Please design the piece that lets the beam into a small liquid cell; the same piece lets it out at the back. With two per cell, that makes 6,000 a year.

It lies on the flat face of a black quartz glass block, 12.5 mm wide. Take the centre of the block's opening as datum: the opening is 1.6 mm wide and 4 mm high, and its edges may be 0.05 mm out. The outer face must sit 1.25 mm from the block, flush with black strips above and below. These will be cut to suit your height, to within 0.02 mm, and have 0.35 mm bevels on their outer upright edges.

The piece must pass 220 to 1,000 nm without bending the beam, and seal the opening for good against water and 70% ethanol, with no glue near the sample. Users wipe it with lens tissue.

At 220 nm ordinary glass is too dark, so this is clear synthetic UV quartz. It can also be fused directly to the black quartz block, which removes the need for glue.

The shape is a plain strip, 12.5 x 4.6 x 1.25 mm, diced from a wafer. Running it across the full width avoids a pocket in the block and leaves only two straight seams against the black strips. The height gives 0.3 mm of overlap above and below the opening. With the opening's edge 0.05 mm out and the strip below 0.02 mm out, over 0.2 mm is still left to seal.

The inner face is polished before fusing, because it cannot be reached later; the outer face is polished afterwards, flush with its neighbours. The two are kept parallel so that the beam goes straight on. The outer upright edges carry the same 0.35 mm bevel as the adjoining strips.

CAD program (OpenSCAD, mm):

```openscad
// Window. Clear UV quartz; closes one end of the chamber.
// The fused face lies on y = 0; z = 0 is the lower edge, 2.3 mm below the centre of the block's opening.

$fn = 96;

SIDE = 12.5;
PATH = 10;
WINDOW_H = 4.6;
BEVEL = 0.35;
FACE_T = (SIDE - PATH) / 2;
height = WINDOW_H;

linear_extrude(height)
    polygon([
        [-SIDE / 2, 0],
        [-SIDE / 2, -FACE_T + BEVEL],
        [-SIDE / 2 + BEVEL, -FACE_T],
        [SIDE / 2 - BEVEL, -FACE_T],
        [SIDE / 2, -FACE_T + BEVEL],
        [SIDE / 2, 0]
    ]);
```
